Design the housing of an air-driven swing clamp. It stands on a fixture plate (z = 0) under four M6 cap screws on a 44 mm square, and the clamp arm passes above it at z = 76. From below, a cover 46.8 mm across seats at z = 3.5, held by six M3 screws on a 39 mm circle that reach 4.5 mm in; its 31.92 mm spigot ends at z = 13. Above that, a piston for a 32 mm bore, 18 mm high, travels 26.3 mm. Its lowest 3 mm are a nose 26 mm across, which leaves room for air when it rests on the cover, and its seal's groove ends 15.9 mm above its underside. Its 16 mm rod leaves through the top, past a 16 x 22 x 4 mm lip seal, and carries a 1.5 mm O-ring on the piston as a buffer. R1/8 fittings enter from −y at z = 60.5, and at x = −9.3, z = 15.5. Air reaches 1.0 MPa, proof 1.5, and the rod presses sideways with up to 990 N. Coolant splashes it; 3,000 are needed a year, and low mass matters.

Low mass and a sliding rod point to 6061-T6, hard anodised. Sawn square bar is bored in one chucking, so bore and neck share an axis.

The barrel is 50 mm across. Its 9 mm wall holds the 7.4 mm of full thread an R1/8 fitting needs, and the M6 heads clear it by 1.1 mm. The base, 54 mm square, just carries those heads, and at 23 mm high it takes the whole lower port.

The roof's rim at z = 57.3 is the upper stop: 13 + 18 + 26.3. A recess 27 mm across and 1.2 deep inside it lets air over the stopped piston and squeezes the buffer ring. Below the seal an unbroken land of 8.4 mm guides the rod at 990 / (16 × 8.4) = 7.4 MPa. Above the seal the hole opens to 16.3 mm, so the lip stays off the rod. The lower port leads on through a 2.5 mm passage that enters above the cover.

The model, in CadQuery:

```python
"""Body."""

import math
import cadquery as cq

BORE = 32
ROD_D = 16
EDGE, FINE_EDGE = 0.4, 0.3  # broken edges and the mouths of holes
LEAD = 0.5  # lead-in of seats and spigots
M3 = 3
M3_CORE = 2.5
PORT_D, PORT_PITCH, PORT_CORE = 9.728, 0.907, 8.6
DRILL_POINT = 140
BASE_W, BASE_H = 54, 23
BASE_CORNERS_D = 74
BARREL_D, BODY_H = 50, 73
RIM_R, FOOT_R = 1, 0.5
MOUNT_D, MOUNT_PITCH = 6.5, 44  # for M6 fixture screws
CLAMP_PORT = (0, -BARREL_D / 2, 60.5)
RELEASE_PORT = (-9.3, -BASE_W / 2, 15.5)
PORT_USEFUL, PORT_MOUTH = 7.4, 10.4  # full thread for the longest R1/8 of ISO 7-1
PORT_THREAD = round(PORT_USEFUL + 2 * PORT_PITCH, 1)  # with the tap's lead
PORT_SINK = 0.5  # the clamp port starts this far under the barrel's crest, so that its chamfer runs all round
CLAMP_DRILL, RELEASE_DRILL = 12, 10.6  # the clamp port's drill opens into the roof's recess, above the piston seal's travel
PASSAGE_D, PASSAGE_DEPTH = 2.5, 16  # from the release port into the bore
RECESS_D, RECESS_DEPTH = 47, 3.5  # takes the cover's flange; its screws end under the release port
BORE_LEAD = 1.5  # length of the ramp that the seals go in over
CORD_GROOVE_DEPTH = 1.2
ROOF_Z = 57.3  # the roof's rim is the upper stop
ROOF_RECESS_D, NECK_Z = 27, ROOF_Z + CORD_GROOVE_DEPTH  # lets air over the stopped piston, and takes the neck O-ring as a buffer
ROD_SEAL_D = 22
ROD_SEAL_Z, ROD_SEAL_GROOVE = 67.5, 4.5  # below it one unbroken, greased land guides the rod
NECK_MOUTH_D = ROD_D + 0.3  # the lip over the rod seal stands clear of the rod
COVER_SCREWS, COVER_PCD = 6, 39
COVER_THREAD = 5.25
COVER_DRILL = 6


def half_section(points):
    """A sketch through (radius, z) points, to revolve about Z."""
    return cq.Workplane("XZ").polyline(points).close()


def rims(part, d, *heights):
    """The round edges of diameter d at these heights."""
    return part.edges("%CIRCLE").filter(
        lambda e: abs(2 * e.radius() - d) < 1e-3 and any(abs(e.Center().z - z) < 1e-3 for z in heights)
    )


def drill_point(d):
    return d / 2 / math.tan(math.radians(DRILL_POINT / 2))


def tapped_hole(d, core, thread, depth, edge):
    """What countersink, tap and drill take out below z = 0."""
    return half_section([(0, 0), (0, -depth - drill_point(core)), (core / 2, -depth), (core / 2, -thread),
                         (d / 2, -thread), (d / 2, -edge), (d / 2 + edge, 0)]).revolve()


def port_hole(depth, sink=0):
    """A flat-bottomed pipe port below z = 0, whose chamfer and thread lie deeper by sink."""
    thread, mouth = PORT_THREAD + sink, PORT_MOUTH / 2 + sink
    return half_section([(0, 0), (0, -depth), (PORT_CORE / 2, -depth), (PORT_CORE / 2, -thread), (PORT_D / 2, -thread),
                         (PORT_D / 2, PORT_D / 2 - mouth), (mouth, 0)]).revolve()


def drilled_hole(d, depth):
    """A blind hole below z = 0, with the drill's point."""
    return half_section([(0, 0), (0, -depth - drill_point(d)), (d / 2, -depth), (d / 2, 0)]).revolve()


# Square base with turned corners
body = (
    cq.Workplane()
    .rect(BASE_W, BASE_W)
    .extrude(BASE_H)
    .intersect(cq.Workplane().circle(BASE_CORNERS_D / 2).extrude(BASE_H))
    .faces("<Z or >Z")
    .edges()
    .chamfer(EDGE)
)
# Barrel
body = body.union(cq.Workplane().circle(BARREL_D / 2).extrude(BODY_H))
body = rims(body, BARREL_D, BODY_H).fillet(RIM_R)
body = rims(body, BARREL_D, BASE_H).fillet(FOOT_R)
# Mounting holes
body = body.cut(cq.Workplane().rarray(MOUNT_PITCH, MOUNT_PITCH, 2, 2).circle(MOUNT_D / 2).extrude(BASE_H))
body = rims(body, MOUNT_D, 0, BASE_H).chamfer(EDGE)
# Cover recess, cylinder bore, recessed roof, and the neck that guides the rod
body = body.cut(
    half_section([(0, 0), (RECESS_D / 2, 0), (RECESS_D / 2, RECESS_DEPTH), (BORE / 2 + LEAD, RECESS_DEPTH),
                  (BORE / 2, RECESS_DEPTH + BORE_LEAD), (BORE / 2, ROOF_Z), (ROOF_RECESS_D / 2, ROOF_Z),
                  (ROOF_RECESS_D / 2, NECK_Z), (ROD_D / 2, NECK_Z), (ROD_D / 2, BODY_H), (0, BODY_H)]).revolve()
)
# Groove of the rod seal, and the lip over it
seal_plane = cq.Workplane(origin=(0, 0, ROD_SEAL_Z))
body = body.cut(seal_plane.circle(ROD_SEAL_D / 2).extrude(ROD_SEAL_GROOVE))
body = body.cut(seal_plane.circle(NECK_MOUTH_D / 2).extrude(BODY_H - ROD_SEAL_Z))
body = rims(body, RECESS_D, 0).chamfer(EDGE)
body = rims(body, ROD_D, NECK_Z, ROD_SEAL_Z).chamfer(FINE_EDGE)
body = rims(body, NECK_MOUTH_D, BODY_H).chamfer(FINE_EDGE / 2)
# Threads of the cover screws
screw_hole = (
    tapped_hole(M3, M3_CORE, COVER_THREAD, COVER_DRILL, EDGE / 2)
    .rotate((0, 0, 0), (1, 0, 0), 180)
    .translate((COVER_PCD / 2, 0, RECESS_DEPTH))
)
for i in range(COVER_SCREWS):
    body = body.cut(screw_hole.rotate((0, 0, 0), (0, 0, 1), i * 360 / COVER_SCREWS))
# Air ports
body = body.cut(port_hole(CLAMP_DRILL, PORT_SINK).rotate((0, 0, 0), (1, 0, 0), 90).translate(CLAMP_PORT))
for hole in (port_hole(RELEASE_DRILL), drilled_hole(PASSAGE_D, PASSAGE_DEPTH)):
    body = body.cut(hole.rotate((0, 0, 0), (1, 0, 0), 90).translate(RELEASE_PORT))

result = body
```
